For 50,000 kitchen taps a year we need the outer piece that holds the aerator on the end of the spout and can be taken off when lime has stuck it fast. From the tip of the 20 mm tube, a male M22 x 1 thread runs to 5 mm; on its end goes a rubber washer 21 mm across, squeezed to 1.6 mm, followed by a bought insert 10 mm long, 19.9 mm across, with a collar 20.8 mm across and 3 mm thick at the washer's end, and the soft stream must leave it freely. It is the most handled and splashed spot on a polished chrome spout.

The insert's collar needs a ledge at 5 + 1.6 + 3 = 9.6 mm. So the bore steps there from 21 to 20.1 mm, and the washer is squeezed to 1.6 mm when the shell's mouth comes level with the tube's tip. Nothing stops the shell there but the rubber. The bore continues to 17 mm, 0.4 mm past the insert's end, and then narrows to a 19 mm outlet.

It is turned from brass bar, polished and chromed. At 23.5 mm across, it stays close to the tube's width but leaves only 0.75 mm of wall outside the M22 thread, which is its weak place.

The last 4 mm taper to 20.6 mm, with the corner rounded at 6 mm. Two slots, 1.5 mm wide and 2.5 mm deep, are sawn across the mouth. A flat blade laid in both turns the shell when scale holds it, without jaws on the chrome.

The part in FreeCAD (millimetres):

```python
"""Aerator shell."""

import FreeCAD as App
import Part
from FreeCAD import Vector

M22_D = 22
M22_CORE = 21
EDGE = 0.3
SHELL_D = 23.5
SHELL_L, NOSE_D, NOSE_L, NOSE_R, OUTLET_D = 19.5, 20.6, 4, 6, 19
SLOT_W = 1.5
SLOT_DEPTH = 2.5
SHELL_THREAD, SHELL_BORE, SHELL_BORE_END = 6, 20.1, 17
NIPPLE_L = 5
WASHER_FITTED = 1.6
INSERT_COLLAR_L = 3
SHELL_LEDGE = NIPPLE_L + WASHER_FITTED + INSERT_COLLAR_L


def radial(*points):
    """Corners of a half section, from (diameter, length) pairs."""
    return [Vector(d / 2, 0, z) for d, z in points]


def rim(shape, d, z):
    """Circular edges of diameter d at height z."""
    return [
        e for e in shape.Edges
        if isinstance(e.Curve, Part.Circle)
        and abs(e.Curve.Radius - d / 2) < 1e-5
        and abs(e.Curve.Center.z - z) < 1e-5
    ]


section = radial((M22_D, 0), (SHELL_D, 0), (SHELL_D, SHELL_L - NOSE_L), (NOSE_D, SHELL_L), (OUTLET_D, SHELL_L), (OUTLET_D, SHELL_BORE_END),
                 (SHELL_BORE, SHELL_BORE_END), (SHELL_BORE, SHELL_LEDGE), (M22_CORE, SHELL_LEDGE), (M22_CORE, SHELL_THREAD), (M22_D, SHELL_THREAD))
shell = Part.Face(Part.makePolygon(section + section[:1])).revolve(Vector(0, 0, 0), Vector(0, 0, 1), 360)
shell = shell.makeFillet(EDGE, rim(shell, SHELL_D, 0))
shell = shell.makeFillet(NOSE_R, rim(shell, SHELL_D, SHELL_L - NOSE_L))

# key slots
slots = Part.makeBox(SHELL_D, SLOT_W, SLOT_DEPTH, Vector(-SHELL_D / 2, -SLOT_W / 2, SHELL_L - SLOT_DEPTH))

result = shell.cut(slots)
Part.show(result)
```
